A sensor head hangs from a sprung rod on a sheet-lifting tool. This part joins the head's plate to the rod's lower end, from below.

Measured from the plate's underside, on the rod's axis:
- The plate is 7 mm thick here, with a 13.5 mm hole. Two flats on the rod already keep it from turning.
- The rod is hard-anodised aluminium with a blind G1/4 thread, 17 mm deep and drilled to 20.
- The head pushes up with as much as 55 N, 85 mm to one side, so about 5 N m tries to pry the joint open.
- Below the plate a steel sheet comes as close as 33 mm. The sensor's housing stands 31 mm from the axis.
- A fitter undoes it with an ordinary spanner to change the head.
- Oily air. 100 a year.

I turn it from brass hexagon bar: free-cutting, no rust in oily air, and it doesn't seize in a hard-anodised aluminium thread.

The G1/4 stud is 21 mm long. 7 mm passes the plate and 14 mm enters the rod, which leaves 3 mm of thread beyond the tip, so the head always clamps before the stud bottoms. A 2 mm relief behind the head, 11.2 mm across, lies inside the plate and lets the thread run out there.

The hexagon is 27 mm across flats. Round a 13.5 mm hole that gives a bearing ring out to 26 mm, wide enough to spread the load on the aluminium. Prying with 5 N m about the rod's edge, some 10 mm out, adds about 500 N, only 5 MPa in the relief. The head is 12 mm high, enough for a spanner, and stays 21 mm above the sheet.

CAD program (build123d, mm):

```python
"""Plate screw."""

from collections import namedtuple
from build123d import *

Thread = namedtuple("Thread", "d pitch drill clear")
M12_FINE = Thread(12, 1, 11, 13)
G14 = Thread(13.157, 1.337, 11.8, 13.5)
RELIEF_DS, RELIEF, STUD_LEAD = {G14: 11.2, M12_FINE: 10.2}, 2, 1  # behind a stud
HEX_LAND, HEX_CORNER = 0.5, 3
PLATE_SCREW_FLATS, PLATE_SCREW_HEAD, PLATE_SCREW_LENGTH = 27, 12, 21


def half_section(*points):
    """The face that is revolved about z, from (radius, z) corners."""
    with BuildSketch(Plane.XZ) as section:
        Polygon(*points, align=None)
    return section.sketch


def stud_section(thread, foot, length):
    """A stud with its relief and its lead-in."""
    r, neck, top = thread.d / 2, RELIEF_DS[thread] / 2, foot + length
    return half_section((0, foot), (neck, foot), (neck, foot + RELIEF), (r, foot + RELIEF), (r, top - STUD_LEAD), (r - STUD_LEAD, top), (0, top))


def hexagon(flats):
    with BuildSketch() as section:
        RegularPolygon(flats / 2, 6, major_radius=False)
    return section.sketch


def hexagon_blank(flats, low, high):
    """The turned outline of a hexagon, with its corners broken at both ends."""
    r = flats / 2 - HEX_LAND
    return half_section((0, low), (r, low), (r + HEX_CORNER, low + HEX_CORNER / 2), (r + HEX_CORNER, high - HEX_CORNER / 2), (r, high), (0, high))


with BuildPart() as part:
    extrude(hexagon(PLATE_SCREW_FLATS), -PLATE_SCREW_HEAD)
    revolve(hexagon_blank(PLATE_SCREW_FLATS, -PLATE_SCREW_HEAD, 0), Axis.Z, mode=Mode.INTERSECT)
    revolve(stud_section(G14, 0, PLATE_SCREW_LENGTH), Axis.Z)

result = part.part
```
